This lid covers the rear debris basket of a pool robot, and much of its top. 15,000 a year.

Datum: robot's centre on the ground; x across, y to the rear, z up.

- Hinge line: y = 11, z = 220.5. Fixed knuckles of 4 mm radius at |x| = 142.5 to 161.5 hold 3 mm coiled spring pins, 32 long, centred in them.
- Opens 100°, onto a fixed stop beside each knuckle: y = 2.6 to 5.2, top at about z = 225.
- Basket collar: about 289 × 71 mm inside at z = 220, centred on y = 93.75; its crest will be trimmed to the lid, with two gaps on the hinge side, at x = ±70, 6 mm wide and 3 mm deep. The lid closes it and holds the basket down. Trapped air must escape.
- Latch hook: 12 mm wide, y = 154.5 to 157.5, underside at z = 174.2, top at 181.9.
- End band below: top edge at z = 183.5; its middle rises to z = 191, within x = ±135 at its foot and ±125 at its top.
- Side walls below, at |x| = 184 to 188: top edge at z = 183.1 as far in as y = 124, then up to 208 at y = 88 and 217 at y = 0, with rounded corners.
- Spine under the hinge: out to y = 55.8 with its end plates, top at z = 214.
- Keep clear of: outlet grille, 78 mm across, at the centre; its ear under the lid, top at z = 216, with a 6.6 mm screw head at x = 24.5, y = 42.4, up to z = 218.9; knob, 29 mm, at x = 83; plug, 17 mm, at x = 116; folded handle beyond |x| = 190, beyond y = 205 at the middle, and beyond a line from y = 179 at |x| = 105 to y = 168 at |x| = 188.
- Loads: up to 5 kPa of suction over the collar; 14 N on the latch, upside down.
- Sun and chlorine.

The lid is a large visible face in full sun, so it is moulded in ASA, 2.5 mm thick. Suction pulls it down with 0.005 MPa × 289 × 71 mm = 103 N. A crown of 950 mm radius, an edge rounded to 11 mm and four ribs across the basket's opening stiffen it.

A lip under the lid dips 5 mm into the collar, with about half a millimetre around it. It closes the basket without a gasket, and the lid above the crest keeps the basket from rising. Two 6 mm gaps in the lip, opposite those in the collar's crest, let the air out.

Each knuckle sits between two 7 mm lugs with 0.5 mm on either side. The lugs have 3.4 mm holes, and ribs behind them lead the load into the shell. Notches behind the knuckles let the lid swing to 100°, where their back edges meet the stops.

The pins set the size of the lugs' holes. A 3 mm coiled spring pin is up to 3.35 mm across before it is pressed in, and its free ends spring back towards that, so they can bind in 3.2 mm and strain the lugs. Holes of 3.4 mm clear the largest pin by 0.05 mm, and leave 2.3 mm of lug around them.

At the free edge an eye hangs down, 13 mm wide inside, with its lower bar 0.2 mm under the hook. Two ribs stay it. The free edge is notched over the band's raised middle. The inner edge is cut back round the grille, to 86 mm, and round knob and plug.

CAD program (FreeCAD, mm):

```python
"""Rear lid."""

import math
import FreeCAD as App
import Part
from FreeCAD import Vector


def mirrored(half):
    """Corners (a, b, radius) of a whole outline from those of its right half, counter-clockwise."""
    return [*half, *[(-c[0], *c[1:]) for c in reversed(half) if c[0]]]


def oblong(a0, a1, b0, b1, radius=0):
    return [(a0, b0, radius), (a1, b0, radius), (a1, b1, radius), (a0, b1, radius)]


def plan(half_width, apex, corner, radius, bow=1300):
    """The body from above: straight sides, bowed ends."""
    return [(half_width, -corner, radius), (half_width, corner, radius), (0, apex, bow), (-half_width, corner, radius), (-half_width, -corner, radius), (0, -apex, bow)]


BOTH = (1, -1)
WALL, DRAFT, EASE = 2.5, 1.0, 0.6  # EASE: the draft of ribs, bosses and bores
GAP = 0.4
HINGE_Y = 11
HINGE_Z = 220.5
TONGUE_Y = 55.8  # the spine under the hinge, with its end plates, reaches so far back
LID_HEM = 183.5
SHELL_TOP = mirrored([(200, 60), (200, LID_HEM - GAP), (124, LID_HEM - GAP, 30), (88, 208, 40), (0, 217, 300)])  # the side walls rise beside the lids
HOOK_Y, HOOK_Z, HOOK_W, HOOK_NOSE, HOOK_RAMP = 154.5, 174.2, 12, 3, 25  # the latch hook; its ramp is steep, so that the lid pushes it aside
HOOK_TOP = HOOK_Z + 0.6 + (HOOK_NOSE + 0.3) / math.tan(math.radians(HOOK_RAMP))
EYE_W, EYE_FOOT = 20, 170.6  # on the lid
KNUCKLE, KNUCKLE_R, LUG_W, HINGE_PIN = (142.5, 161.5), 4, 7, (3, 32)
LID_NOTCH = 17
LID_PLAN = plan(187.5, 178, 161, 55)
LID_TOP, LID_CROWN, LID_ROUND, LID_EDGE, LID_BROW = 228, 950, 11, 14, 216.5
LID_FIELD = [(-200, LID_EDGE), (56, LID_EDGE, 2), (60, 28, 4), (128, 28, 4), (131, LID_EDGE, 2), (200, LID_EDGE), (200, 200), (-200, 200)]
LID_BAY = 86  # round the grille
LID_LIP, AIR_GAPS, AIR_GAP = 5, (-70, 70), (6, 3)  # the lip dips into the basket's collar; gaps in the crest of both let the air out
GRIP_NOTCH = mirrored([(141, 178), (128, 192, 10)])
BASKET_WALL = 2
BASKET_HEAD = oblong(-146, 146, 56.5, 131, 6)
X = Vector(1, 0, 0)
Y = Vector(0, 1, 0)
Z = Vector(0, 0, 1)
PLAN, SIDE = (X, Y, Z), (Y, Z, X)  # sketches in (x, y) along z, and in (y, z) along x
FRONT = (X, Z, Vector(0, -1, 0))  # sketches in (x, z) along -y


def lean(height, draft=DRAFT):
    return abs(height) * math.tan(math.radians(draft))


def outline(corners, inset=0.0, height=0.0, on=PLAN):
    """A wire of lines and arcs through counter-clockwise corners (a, b, radius), moved inward by inset."""
    def place(p):
        return on[0] * p.x + on[1] * p.y + on[2] * height

    spots, turns = [Vector(c[0], c[1], 0) for c in corners], []
    for k, corner in enumerate(corners):
        come = (spots[k] - spots[k - 1]).normalize()
        go = (spots[(k + 1) % len(spots)] - spots[k]).normalize()
        angle = math.atan2(come.cross(go).z, come.dot(go))
        spot = spots[k] + Z.cross(come + go) * (inset / (1 + come.dot(go)))
        radius = max(corner[2] - inset * math.copysign(1, angle), 0.2) if len(corner) > 2 and corner[2] else 0
        run = radius * math.tan(abs(angle) / 2)
        start, end = spot - come * run, spot + go * run
        chord = (start + end) * 0.5
        c = math.cos(angle / 2)
        turns.append((place(start), place(chord + (spot - chord) * (c / (1 + c))), place(end)))
    edges = []
    for k, (start, middle, end) in enumerate(turns):
        if (end - start).Length > 1e-6:
            edges.append(Part.Arc(start, middle, end).toShape())
        edges.append(Part.LineSegment(end, turns[(k + 1) % len(turns)][0]).toShape())
    return Part.Wire(edges)


def prism(corners, start, end, draft=0.0, inset=0.0, on=PLAN):
    """An extrusion from start to end that narrows by its draft."""
    root = outline(corners, inset, start, on)
    if draft:
        return Part.makeLoft([root, outline(corners, inset + lean(end - start, draft), end, on)], True, True)
    return Part.Face(root).extrude(on[2] * (end - start))


def post(at, way, d, length, draft=EASE):
    """A boss, or the pin that cores a hole: d across at its root, narrowing along way."""
    if draft:
        return Part.makeCone(d / 2, d / 2 - lean(length, draft), length, at, way)
    return Part.makeCylinder(d / 2, length, at, way)


def block(x0, x1, y0, y1, z0, z1):
    return Part.makeBox(abs(x1 - x0), abs(y1 - y0), abs(z1 - z0), Vector(min(x0, x1), min(y0, y1), min(z0, z1)))


def pad(x0, x1, y0, y1, start, end, radius=0, on=PLAN):
    """A rib or lug that narrows from start to end."""
    return prism(oblong(min(x0, x1), max(x0, x1), min(y0, y1), max(y0, y1), radius), start, end, EASE, on=on)


def bore(at, way, d, depth):
    return post(at, way, d, depth, 0)


def lid_field(inset=0.0):
    return prism(LID_FIELD, 165, 240, DRAFT, inset - lean(HINGE_Z - 165))


def lid_crown(inset):
    axis = Vector(-200, 0, LID_TOP - LID_CROWN)
    return bore(axis, X, 2 * (LID_CROWN - inset), 400).rotated(axis, X, 180)  # the seam lies at the bottom


def lid_body(inset=0.0):
    """The rear lid, solid: a crowned dome with a rounded edge, less the bays for grille and controls."""
    dome = prism(LID_PLAN, 170, 235, DRAFT, inset - lean(LID_HEM - 170))
    dome = dome.common(lid_crown(inset))
    top = max(dome.Faces, key=lambda f: f.CenterOfMass.z)
    dome = dome.makeFillet(LID_ROUND - inset, top.Edges)
    dome = dome.common(lid_field(inset))
    return dome.cut(post(Vector(0, 0, 240), Vector(0, 0, -1), LID_BAY + 2 * inset, 75, DRAFT))


def lid_hem():
    return [prism(SHELL_TOP, -200, 200, inset=-GAP, on=SIDE), block(-184, 184, -10, TONGUE_Y + 0.7, 180, LID_BROW), prism(GRIP_NOTCH, -163, -200, on=FRONT)]


def lid_lugs():
    return [(s * a, s * b) for s in BOTH for a, b in ((KNUCKLE[0] - 0.5 - LUG_W, KNUCKLE[0] - 0.5), (KNUCKLE[1] + 0.5, KNUCKLE[1] + 0.5 + LUG_W))]


def latch_eye(reach):
    return block(-HOOK_W / 2 - 0.5, HOOK_W / 2 + 0.5, HOOK_Y - 1, HOOK_Y + reach, HOOK_Z - 0.2, HOOK_TOP + 0.6)


def make_rear_lid():
    core = lid_body(WALL / 2)  # ribs and eye end halfway into the wall
    lid = lid_body().cut(lid_body(WALL))
    lip = prism(BASKET_HEAD, LID_TOP, 205, EASE, BASKET_WALL + 0.05)
    lip = lip.cut(prism(BASKET_HEAD, LID_TOP, 205, -EASE, BASKET_WALL + 1.85))
    lip = lip.cut(lid_crown(WALL + LID_LIP))
    lip = lip.cut([pad(x - AIR_GAP[0] / 2, x + AIR_GAP[0] / 2, 50, 70, 210, 230) for x in AIR_GAPS])
    lid = lid.fuse(lip.common(lid_crown(WALL / 2)))
    ribs = [pad(x - 0.8, x + 0.8, 64, 125, 230, 211) for x in (-100, -35, 35, 100)]  # inside the lip
    ribs += [pad(s * 8.5 - 0.8, s * 8.5 + 0.8, HOOK_Y + 1, 180, 220, 195) for s in BOTH]  # stay the latch's eye
    ribs += [pad((a + b) / 2 - 0.8, (a + b) / 2 + 0.8, LID_EDGE + 1, 54 if abs(a) < KNUCKLE[1] else 110, 230, LID_BROW) for a, b in lid_lugs()]  # behind the lugs
    lid = lid.fuse([rib.common(core) for rib in ribs])
    lid = lid.cut(lid_hem())
    lid = lid.fuse(pad(-EYE_W / 2, EYE_W / 2, HOOK_Y - 0.2, HOOK_Y + HOOK_NOSE, 220, EYE_FOOT).common(core))  # the latch's eye
    lid = lid.cut(latch_eye(5))
    lid = lid.cut([block(s * (KNUCKLE[0] - 0.5), s * (KNUCKLE[1] + 0.5), 0, LID_NOTCH, 200, 240) for s in BOTH])
    lug = [(HINGE_Y - KNUCKLE_R, HINGE_Z - KNUCKLE_R, KNUCKLE_R - 0.1), (LID_EDGE + 1, HINGE_Z - KNUCKLE_R), (LID_EDGE + 1, HINGE_Z + KNUCKLE_R), (HINGE_Y - KNUCKLE_R, HINGE_Z + KNUCKLE_R, KNUCKLE_R - 0.1)]
    lid = lid.fuse([prism(lug, a, b, on=SIDE) for a, b in lid_lugs()]).removeSplitter()
    return lid.cut([bore(Vector(a, HINGE_Y, HINGE_Z), X * ((b - a) / LUG_W), HINGE_PIN[0] + 0.4, LUG_W) for a, b in lid_lugs()])  # clear of the coiled pins' free ends, up to 3.35 across


result = make_rear_lid()
Part.show(result)
```
